Two proximity switches at a robot's elbow watch a cam on the forearm below. They need a holder, and the only fixed place is the joint between the upper arm and the elbow's gear housing. Angles count from the upper arm's direction, seen from above.

- Housing foot: 100 mm across, with a 62 mm spigot that passes down into the arm.
- Six M6 screws on a 76 mm circle, from 30° in steps of 60°; two 8 mm dowels on the same circle at 120° and 300°.
- Switches: M8 × 1, each with two thin nuts 13 mm across flats, upright at 60 mm radius, at −33° and −13°.
- The arm's end is round, 45.5 mm in radius just under the joint.
- The housing holds a bearing that must stay in line with another one in the arm.
- 1,200 a year.

The holder lies in the load path between housing and arm, so it has to be flat and parallel before anything else. An uneven plate would tilt the upper bearing against the lower one. I cut it from mild steel by laser and grind both faces, to 3.5 mm. It is zinc plated, since paint would spoil the faces.

The ring follows the housing's foot, 100 mm across, with a 62.6 mm hole that leaves the spigot free. The dowels pass through 8.5 mm holes: they locate the housing in the arm, and the ring must not fight them. A laser holds such a hole to about 0.1 mm either way, and the zinc takes another 0.01 to 0.02 mm, so at 8.1 mm some holes would come out at 7.98 mm, smaller than their dowels. At 8.5 mm the smallest is still 8.38 mm. The ring can shift by about 0.25 mm, which still leaves the nuts 2 mm from the housing's foot.

An ear reaches out to about 71 mm at its rounded corners, from −43° to −3°, and carries the two 8.3 mm switch holes. At 60 mm radius the nuts' corners clear the housing's foot by 2.4 mm and the arm's end by 7 mm, so both can be turned.

The part in build123d (millimetres):

```python
"""Switch ring. The elbow's housing stands on it, so both faces are ground, and it has no paint."""

import math
from typing import NamedTuple
from build123d import *

ELBOW_TOP = 632
SPIGOT_D = 62
HOUSING_PCD = 76
HOUSING_PIN = (8, 20)
ARM_Z = (370, 520)
RING_T, SWITCH_R, SWITCH_ANGLES = 3.5, 60, (-33, -13)  # overtravel, open from -2 degrees down; home and slow zone, open from 18 down
CUT = Mode.SUBTRACT
DOWNWARD = (0, 0, -1)
COARSE = {3: 0.5, 4: 0.7, 5: 0.8, 6: 1, 8: 1.25, 10: 1.5, 12: 1.75, 20: 2.5}
TAP_DRILL = {3: 2.5, 4: 3.3, 5: 4.2, 6: 5, 8: 6.8, 10: 8.5, 12: 10.2, 20: 17.5}


class Holes(NamedTuple):
    """Like holes: their mouths, the way they go in, and a counterbore or spot face (diameter, depth)."""
    at: list
    way: tuple
    d: float
    depth: float
    kind: str = "drill"  # or "tap", "ream"
    blind: bool = False
    sunk: tuple = ()
    over: float = 0  # metal that stands above the mouth
    pitch: float = 0  # of a fine thread

    @property
    def lead(self):
        return self.pitch or COARSE.get(self.d, 0)

    @property
    def core(self):
        return self.d - self.pitch if self.pitch else TAP_DRILL[self.d]


def drill(*sets):
    for h in sets:
        top = -h.over
        side = [(h.sunk[0] / 2, top), (h.sunk[0] / 2, h.sunk[1]), (h.d / 2, h.sunk[1])] if h.sunk else [(h.d / 2, top)]
        side.append((h.d / 2, h.depth))
        if h.blind and h.kind == "tap":
            side += [(h.core / 2, h.depth), (h.core / 2, h.depth + 2 * h.lead)]
        if h.blind and h.kind == "ream":
            side += [(h.d / 2 - 0.1, h.depth), (h.d / 2 - 0.1, h.depth + 0.5)]
        point = side[-1][0] * math.tan(math.radians(20)) if h.blind else 0
        tool = Solid.revolve(half_section([(0, top), *side, (0, side[-1][1] + point)]), 360, Axis.Z)
        add([Plane(p, z_dir=h.way) * tool for p in h.at], mode=CUT)


def half_section(points):
    return Face(Wire.make_polygon([(r, 0, z) for r, z in points]))


def outline(points, radius=0):
    """A closed outline; a point's third number is its own corner radius."""
    area = sum(a[0] * b[1] - b[0] * a[1] for a, b in zip(points, points[1:] + points[:1]))
    points = points if area > 0 else points[::-1]
    with BuildSketch() as sketch:
        Polygon(*[p[:2] for p in points], align=None)
        for p in points:
            if r := p[2] if len(p) > 2 else radius:
                fillet(sketch.vertices().sort_by_distance((*p[:2], 0))[0], r)
    return sketch.sketch


def ring_of(radius, count, start=0):
    return [polar(radius, start + 360 * k / count) for k in range(count)]


def polar(radius, angle):
    return radius * math.cos(math.radians(angle)), radius * math.sin(math.radians(angle))


def level(points, z):
    return [(*p, z) for p in points]


HOUSING_SCREWS, HOUSING_PINS = ring_of(HOUSING_PCD / 2, 6, 30), ring_of(HOUSING_PCD / 2, 2, 120)


class Housing(NamedTuple):
    height: float
    flange: float
    neck_r: float
    neck_h: float
    flare_r: float
    plug_angle: float
    plug_z: float

    @property
    def plug_r(self):
        return self.neck_r + (self.plug_z > self.neck_h) * 3 - 2


ELBOW_FOOT = ARM_Z[1] + RING_T
ELBOW_HOUSING = Housing(ELBOW_TOP - ELBOW_FOOT, 17, 50, 45, 68, 45, 55)
SWITCH_RING_HOLES = [Holes(level(at, RING_T), DOWNWARD, d, RING_T) for at, d in ((HOUSING_SCREWS, 6.6), (HOUSING_PINS, HOUSING_PIN[0] + 0.5))]  # laser cut and zinc plated, they still clear the dowels


def switch_ring_plan():
    a, b = SWITCH_ANGLES[0] - 10, SWITCH_ANGLES[1] + 10
    with BuildSketch() as plan:
        Circle(ELBOW_HOUSING.neck_r)
        add(outline([polar(40, a), (*polar(SWITCH_R + 13, a), 4), (*polar(SWITCH_R + 13, b), 4), polar(40, b)]))
        Circle(SPIGOT_D / 2 + 0.3, mode=CUT)
        with Locations(*[polar(SWITCH_R, a) for a in SWITCH_ANGLES]):
            Circle(4.15, mode=CUT)
    return plan.sketch


with BuildPart() as ring:
    extrude(switch_ring_plan(), RING_T)
    drill(*SWITCH_RING_HOLES)

result = ring.part
```
